- Guards the cables that pass down through the swing axis of a robot, and closes the inside of its gear room.
- Datum: top of the turret floor; depths are measured down from it.
- Held in an 80 mm bore right through that floor, which is 20 mm thick. It goes in from above.
- A 78 × 100 × 10 lip seal runs on it at 32 to 43 mm depth. The seal turns with a gear at up to 600 rpm.
- A spinning reducer input with an 84 mm bore surrounds it down to 140 mm depth; the cables must never touch that.
- Inside: a cable bundle about 19 mm thick with its plugs, twisting ±180°. Leave at least 65 mm of bore.
- Grease outside, no load beyond seal drag. 100 a year.

The seal fixes the outside at 78 mm, and at 600 rpm the lip sees π × 0.078 × 10 = 2.5 m/s. That calls for a hardened and ground steel surface of at least 45 HRC, so the tube is C45, turned from tube, then induction hardened and ground where the seal runs.

The bore is 70 mm, which leaves a 4 mm wall and plenty of way for plugs. Outside, 3 mm of air remains to the spinning reducer input. The tube reaches 152 mm down, 12 mm past the end of that input.

At the top, an 18 mm long seat of 79.95 mm is bonded into the floor's 80 mm bore. It is larger than the running surface, so the ground part passes through the bore without scraping. An 88 mm collar, 3 mm thick, rests on the floor and sets the depth. The bore's ends have 0.6 mm chamfers for the cables.

The tube enters the seal from above, against its lip. A 0.6 mm outer chamfer could fold or cut the lip: it would narrow the end only to 76.8 mm, where a 78 mm seal needs about 73.5 mm. So the lower end has a smooth taper from 78 to 73.5 mm, at 20° to the axis and 6.2 mm long, polished together with its edges. The 70 mm bore leaves 1.75 mm of wall at the tip, of which the bore's chamfer takes 0.6 mm; a 72 mm bore would leave only 0.75 mm for both.

The part in FreeCAD (millimetres):

```python
"""Cable tube, upright on the swing axis. The top of the turret floor, from which the brief measures depths, is at z = 520."""

import FreeCAD as App
import Part
from FreeCAD import Vector

LEAD_IN = 0.6
PLAY = 0.05


def spun(profile):
    """A profile (radius, z) revolved about z."""
    points = [Vector(r, 0, z) for r, z in profile]
    face = Part.Face(Part.makePolygon(points + points[:1]))
    return face.revolve(Vector(0, 0, 0), Vector(0, 0, 1), 360)


FLOOR_Z = 520
START, SHOULDER, TOP = 368, 502, FLOOR_Z + 3
BODY, SEAT, FLANGE, BORE = 78 / 2, (80 - PLAY) / 2, 88 / 2, 70 / 2  # radii
TAPER_TIP, TAPER_LONG = 73.5, 6.2  # diameter and length of the lower end's taper, which opens the seal's lip; polished with its edges

result = spun([
    # The taper takes the place of the chamfer of the lower end
    (TAPER_TIP / 2, START),
    (BODY, START + TAPER_LONG),
    (BODY, SHOULDER),
    (SEAT, SHOULDER),
    (SEAT, FLOOR_Z),
    # Flange, with a lead-in on each outside corner
    (FLANGE - LEAD_IN, FLOOR_Z),
    (FLANGE, FLOOR_Z + LEAD_IN),
    (FLANGE, TOP - LEAD_IN),
    (FLANGE - LEAD_IN, TOP),
    # Bore, with a lead-in at both ends
    (BORE + LEAD_IN, TOP),
    (BORE, TOP - LEAD_IN),
    (BORE, START + LEAD_IN),
    (BORE + LEAD_IN, START),
])
Part.show(result)
```
